**The wearing part of a pool robot's brush, right half**

- It scrubs tile, liner and concrete at 81 rpm. The owner changes it by hand, with the brush still in the robot.
- Datum: brush axis, z outward from the tube's inner end.
- Carrier: a tube 40 mm across and 138 mm long, between flanges 46 mm across.
- Drain slots in the tube, 16 mm round it by 4 mm along it, in two opposite rows: at z 25, 72 and 116, and at z 13, 49, 95 and 125. Seen from the outer end, the rows' middles stand 27° and 207° clockwise from the mat's seam. They must stay open to the water.
- Pool floor: 38.5 mm from the axis.
- Hood above and behind: 41.7 mm from the axis.
- A jammed brush sees 2.3 N m.
- Chlorine, salt, sun.
- 20,000 a year of this hand. The left half is a separate part.

Changing it in place means the mat can't be a closed sleeve. It is split along its length and buttoned: four T tabs on one edge, 38 mm apart, are pressed into matching notches in the other. Its 38 mm bore is 5% under the tube; the tabs' 0.5 mm of play takes up a twelfth of that, and the 4.8% of stretch that is left holds it. For a TPE of 4 MPa that would be 4 x 0.048 x 2.9 x 138 = 77 N of tension, were the pull even along the seam. But it all passes through the tabs' four necks, 4.4 mm wide. These and the edges round them give as much as roughly 70 mm more of mat would, on top of its 119 mm round the bore, which leaves 77 x 119 / 189 = 48 N, or 12 N on each tab, which a thumb can pull. At a friction of 0.5 that grips with 2π x 0.5 x 48 N x 20 mm = 3.0 N m. A bore of 39.2 mm, 2% under the tube, would leave 1.6% of stretch and, reckoned the same way, give 1.1 N m: the mat would probably slip in a 2.3 N m jam. Whether the smaller bore's grip, and the tabs, stand a 2.3 N m jam has to be tested before the mould is cut.

Soft TPE bends without cracking and can be injection moulded round a mandrel, with blades forming the slit.

The fins reach 39 mm from the axis as moulded, and 39.9 mm once the mat is stretched over the tube, which thins it a little, so the floor bends them by 1.4 mm of overlap, and 1.8 mm stays free under the hood. They taper from 2.2 mm at the root to 1.2 mm at the tip. Sixteen rows at 21.5° leave a bare land for the seam. Fins are 37 mm long with 9 mm gaps, and each row is shifted by 2.9 mm, so later rows sweep the gaps. Seven 3 mm holes lie over the tube's slots, with about 1 mm to spare round the tube. The stretch shortens the mat by up to 2 mm; with the mat centred between the flanges, the end holes still lie over their slots but for about 0.3 mm. Nothing on the mat sets its turn, and 4 mm off, by hand or by a slip in a jam, shuts a row: the owner has to sight the slots through the holes while wrapping it on.

CAD program (CadQuery, mm):

```python
"""Right brush mat."""

import math
import cadquery as cq

BRUSH_L = 138
MAT_D, FIN_R, FIN_T = 43.8, 39, 1.6  # as moulded; on the tube the fins reach 1.4 past the pool floor, which bends their tips back by about 6
FIN_ROWS, FIN_STEP, FIN_L, FIN_PITCH = 16, 21.5, 37, 46  # degrees from row to row; the rest is the land of the seam
MAT_BORE, MAT_TABS, MAT_TAB_PITCH, MAT_SLIT = 38, 4, 38, 0.5  # the bore is 5% under the tube, for grip in a jam
MAT_HOLES = {11: (25, 72, 116), 223: (13, 49, 95, 125)}  # rows of drain holes: degrees from the seam, and places along the brush


def outline(corners, inset=0.0):
    """The counterclockwise corners (u, v), with the sides between them moved inward by inset."""
    points = [cq.Vector(u, v, 0) for u, v in corners]
    moved = []
    for before, p, after in zip(points[-1:] + points[:-1], points, points[1:] + points[:1]):
        a, b = (p - before).normalized(), (after - p).normalized()
        p = p + cq.Vector(0, 0, 1).cross(a + b) * (inset / (1 + a.dot(b)))
        moved.append((p.x, p.y))
    return moved


def taper(height, draft):
    return abs(height) * math.tan(math.radians(draft))


def fin_spans(row):
    """From and to along the brush for the fins of a row; each row stands a step nearer the robot's middle."""
    ends = [BRUSH_L - FIN_PITCH * (k + row / FIN_ROWS) for k in range(-1, 4)]
    return [(a, b) for end in ends if (b := min(end, BRUSH_L)) - (a := max(end - FIN_L, 0)) > 4]


def flap(hand, corners, start, end, inset=0.0):
    """A straight prism over corners (u, z), from x = start to end."""
    points = [(hand * u, z) for u, z in outline(corners, inset)]
    return cq.Workplane("YZ", origin=(start, 0, 0)).polyline(points).close().extrude(end - start)


def stud(hand, corners, start, end, draft, inset=0.0):
    """A prism over corners (u, z), from x = start to end; it narrows toward end by the draft."""
    foot = [(hand * u, z) for u, z in outline(corners, inset)]
    top = [(hand * u, z) for u, z in outline(corners, inset + taper(end - start, draft))]
    return (
        cq.Workplane("YZ", origin=(start, 0, 0))
        .polyline(foot).close()
        .workplane(offset=end - start)
        .polyline(top).close()
        .loft(ruled=True)
    )


def mat_seam(hand):
    """The mat's two edges, seen from outside: four T tabs of the one are buttoned into the other. Gives the slit between them, and the tabs' raised heads."""
    r, edge, neck, head = MAT_D / 2, -4.2, 2.2, 5.5
    middles = [BRUSH_L / 2 + MAT_TAB_PITCH * (k - (MAT_TABS - 1) / 2) for k in range(MAT_TABS)]
    tab = [(edge, -neck), (-0.6, -neck), (-0.6, -head), (2, -head), (3.2, -neck), (3.2, neck), (2, head), (-0.6, head), (-0.6, neck), (edge, neck)]
    side = [(-9, -5), (edge, -5), *((u, z + v) for z in middles for u, v in tab), (edge, BRUSH_L + 5), (-9, BRUSH_L + 5)]
    slit = (
        flap(hand, side, r - 5, r + 1, inset=-MAT_SLIT)
        .cut(flap(hand, side, r - 6, r + 2))
        .cut(flap(hand, [(-12, -9), (-7, -9), (-7, BRUSH_L + 9), (-12, BRUSH_L + 9)], r - 6, r + 2))
    )
    heads = cq.Workplane("XY")
    for z in middles:
        button = stud(hand, [(u, z + v) for u, v in tab[2:-2]], r - 1, r + 2.5, 3, 0.1)
        root = stud(hand, [(-3.6, z - 1.6), (0, z - 1.6), (0, z + 1.6), (-3.6, z + 1.6)], r - 1, r + 1.6, 3)
        heads = heads.add(button.union(root))
    return slit, heads


hand = -1

r, (slit, heads) = MAT_D / 2, mat_seam(hand)
fin = [(r - 1, -FIN_T / 2 - 0.3), (FIN_R, -FIN_T / 2 + 0.2), (FIN_R, FIN_T / 2 - 0.2), (r - 1, FIN_T / 2 + 0.3)]

fins = cq.Workplane("XY")
for row in range(FIN_ROWS):
    angle = 180 + hand * FIN_STEP * (row - (FIN_ROWS - 1) / 2)
    for a, b in fin_spans(row + (hand < 0)):
        fins = fins.add(
            cq.Workplane("XY", origin=(0, 0, a))
            .polyline(fin).close()
            .extrude(b - a)
            .rotate((0, 0, 0), (0, 0, 1), angle)
        )

mat = (
    cq.Workplane("XY")
    .circle(MAT_D / 2)
    .circle(MAT_BORE / 2)
    .extrude(BRUSH_L)
    .union(fins)
    .union(heads)
    .cut(slit)
)
for turn, row in MAT_HOLES.items():
    mat = mat.cut(
        cq.Workplane("YZ", origin=(r - 4, 0, 0))
        .pushPoints([(0, z) for z in row])
        .circle(3 / 2)
        .extrude(5)
        .rotate((0, 0, 0), (0, 0, 1), hand * turn)
    )

result = mat
```
